- One of a pair of arms that hold the hinge of a swinging paddle beside a steel truss.
- Datum: the hinge axis, which runs along the body.
- The truss offers an upright tube face 175 mm inboard. It is 40 mm high, with edges rounded by 3 mm, and its centre lies 15 mm below the axis.
- Hinge pin: a 10 mm ground shoulder screw through both arms. The paddle's sleeve turns between them.
- Load: the paddle is pushed off centre, which pulls one arm and presses the other with about 160 N along its length, five times a minute.
- Damp, painted.
- 48 a year.

Each arm is a flat bar standing on edge, and 160 N along it hardly stresses the metal. What matters is that the pressed arm stays straight. As a strut fixed at one end and 175 mm long, a 2 mm sheet 28 mm high would buckle near 320 N, only twice the load. At 5 mm it holds about 4.9 kN.

I laser-cut it from 5 mm mild steel. The root is 32 mm high, so the weld stays on the flat of the tube's face, inside the rounded edges. The arm tapers to 28 mm at the tip and ends 15 mm beyond the axis, which leaves nearly 10 mm of metal outside the hole. It rises 15 mm on the way, and that offset is simply cut into the outline.

The hole is 10.3 mm, so the screw still passes when the two welded arms are slightly out of line.

The model, in CadQuery:

```python
"""Paddle lug."""

import cadquery as cq

PADDLE_HINGE = (385, 955)
PLATE = 5
TUBE = (40, 40, 1.5)  # w, h, wall
TRUSS_Y = 190
TRUSS_Z = (580, 940)
TRUSS_SIDE = TRUSS_Y + TUBE[0] / 2

y, z = PADDLE_HINGE[0] - TRUSS_SIDE, TRUSS_Z[1] - PADDLE_HINGE[1]

result = (
    cq.Workplane("XY")
    .polyline([(-15, -14), (y, z - 16), (y, z + 16), (-15, 14)])
    .close()
    .extrude(PLATE)
    .edges("|Z")
    .fillet(4)
    .faces(">Z")
    .workplane(origin=(0, 0, 0))
    .hole(10.3)
)
```
